In each pole of a 1600 A, 690 V air circuit breaker, eleven steel plates split the arc. Design the side wall that holds their ends. A breaker has six, so we need 60,000 a year.

Measure forward from the chamber's rear floor and up from the ledge that the wall stands on. The plates are 1.9 mm thick and 50.8 mm wide between the two walls. Their mid-planes lie at 9.08 mm and then every 4.4 mm. On each side a plate has two tabs, 6 mm wide, centred 16 and 34 mm up. The tabs' ends are staked into heads 0.5 mm thick outside the wall. A filter lid rests on the wall 44 mm above the ledge.

The chamber is 58.1 mm deep and narrows to 55.4 mm in width. The arc burns right beside the wall, with gas at up to 5 bar, and the plates must stay insulated from each other.

The wall has to keep eleven plates apart inside the arc. I press it in glass polyester (SMC), which insulates, doesn't melt and gives off gas that cools the arc. The 22 slots are formed in the same pressing. Cut slots would have bare edges on which a track could start.

The chamber sets the thickness. Beside the plates there are (55.4 − 50.8) / 2 = 2.3 mm. A wall of 1.6 mm and a staked head of 0.5 mm leave 0.2 mm.

Each slot is 2.0 × 6.1 mm, 0.1 mm more than its tab both ways, so that all tabs of a side enter together. Between neighbouring slots 2.4 mm of wall remain. The outline is 57.3 × 44 mm: the height carries the lid, and the length leaves 0.8 mm in the chamber. The wall is flat and the same on both faces, so one shape serves either side of a pole.

CAD program (CadQuery, mm):

```python
"""Chute cheek. Gassing wall of glass-mat polyester, with a slot for each tab of the plates.
The origin is the wall's lower rear corner, on the ledge and 0.325 mm in front of the chamber's rear floor; y points to the rear, z up.
The constants in y and z count from the breaker's rear face and lower end."""

import cadquery as cq

THIN = 1.9
RUN = 0.1
CHUTE_Y, CHUTE_Z, CHEEK_T = (-36.2, -93.5), (180, 224), 1.6
ARC_PLATES = 10
ARC_PITCH = 4.4
ARC_FIRST_Y = -44
ARC_Y = [ARC_FIRST_Y - k * ARC_PITCH for k in range(ARC_PLATES)]
TAB_Z = (196, 214)
TAB_W = 6
HORN_Y = ARC_FIRST_Y - ARC_PLATES * ARC_PITCH


def across(x, origin=(0, 0)):
    """The (y, z) plane at x, for a piece whose own origin is the given point."""
    return cq.Plane(origin=(x, -origin[0], -origin[1]), xDir=(0, 1, 0), normal=(1, 0, 0))


def grid(xs, zs):
    return [(x, z) for x in xs for z in zs]


plane = across(0, (CHUTE_Y[0], CHUTE_Z[0]))

slots = (
    cq.Workplane(plane)
    .pushPoints(grid([y - THIN / 2 for y in (*ARC_Y, HORN_Y)], TAB_Z))
    .rect(THIN + RUN, TAB_W + RUN)
    .extrude(CHEEK_T)
)

cheek = (
    cq.Workplane(plane)
    .center(sum(CHUTE_Y) / 2, sum(CHUTE_Z) / 2)
    .rect(CHUTE_Y[0] - CHUTE_Y[1], CHUTE_Z[1] - CHUTE_Z[0])
    .extrude(CHEEK_T)
    .edges("|X")
    .fillet(1.5)
    .cut(slots)
)

result = cheek
```
